Running through the middle of a solenoid's T-shaped plunger, this leaf takes its motion out at the back, to push with 4.9 N, and holds the pin of the outward stop, which can load it with 120 N. With x back from the landing face and y up, the plunger's sheets span x = -5.6 to 0, y = ±13.5 in the head and reach x = 35.3, y = ±4.75 in the stem, with 1.6 mm rivets at (-3.1, ±9.75), (9, 0) and (29, 0). The leaf passes a fixed opening 3 mm wide and 13 mm high at x = 35.5 to 41.5, where it can stray 1.07 mm sideways and 0.65 mm in height; the stop's 4 mm pin crosses at x = 57 and carries buffers of 5.5 mm radius, and 100,000 leaves are needed a year.

The leaf must be thin enough for the opening and hard enough for its tip to take knocks, so I blank it from 0.8 mm hard stainless strip, 301, then tumble and paint it. In the 3 mm opening that leaves 1.1 mm each side, just more than it can stray.

It keeps the stem's 9.5 mm height to the end, which gives 1.75 mm above and below in the opening. The tip is at x = 64, 1.5 mm beyond the buffers, so the blade meets its load before they do. The pin's hole is 4.2 mm. The section left beside it, 5.3 × 0.8 mm, carries 28 MPa at 120 N.

At the front, wings 26 mm high fill the seam between the two packs of sheets and take the head's rivets. They stop 0.5 mm short of the landing face, so the hard strip never strikes the pole.

CAD program (CadQuery, mm):

```python
"""Push blade."""

import cadquery as cq

STROKE = 10
PLATE_R = 0.6
CORNER_R = 1
YOKE_L = 41.5
RIVET_PLAY = 0.1
STEM_H = 9.5
HEAD_H = 27
BLADE_T, BLADE_FRONT, BLADE_END, BLADE_INSET = 0.8, -5.5, 64, 0.5
PLUNGER_RIVET_D = 1.6  # the shanks stand 1.5 d or more from every edge of the narrow head
HEAD_RIVETS = [(-3.1, 9.75), (-3.1, -9.75)]
PLUNGER_RIVETS = HEAD_RIVETS + [(9, 0), (29, 0)]
BUFFER_D = 11
BUFFER_X = YOKE_L + STROKE + BUFFER_D / 2
PIN_HOLE_D = 4.2

stem = (
    cq.Workplane("XY", origin=(-BLADE_INSET, 0, 0))
    .box(BLADE_END + BLADE_INSET, STEM_H, BLADE_T, centered=(False, True, False))
)
head = (
    cq.Workplane("XY", origin=(BLADE_FRONT, 0, 0))
    .box(-BLADE_INSET - BLADE_FRONT, HEAD_H - 2 * BLADE_INSET, BLADE_T,
         centered=(False, True, False))  # its wings fill the head's seam
)

blade = (
    stem.union(head)
    .edges("|Z").edges(">>X[1]").fillet(PLATE_R)
    .edges("|Z").edges(">X").fillet(CORNER_R)
    .edges("|Z").edges("<X").fillet(2 * CORNER_R)
)

blade = (
    blade.faces(">Z").workplane(origin=(0, 0, 0))
    .pushPoints(PLUNGER_RIVETS)
    .hole(PLUNGER_RIVET_D + RIVET_PLAY)
    .faces(">Z").workplane(origin=(0, 0, 0))
    .pushPoints([(BUFFER_X, 0)])
    .hole(PIN_HOLE_D)
)

result = blade
```
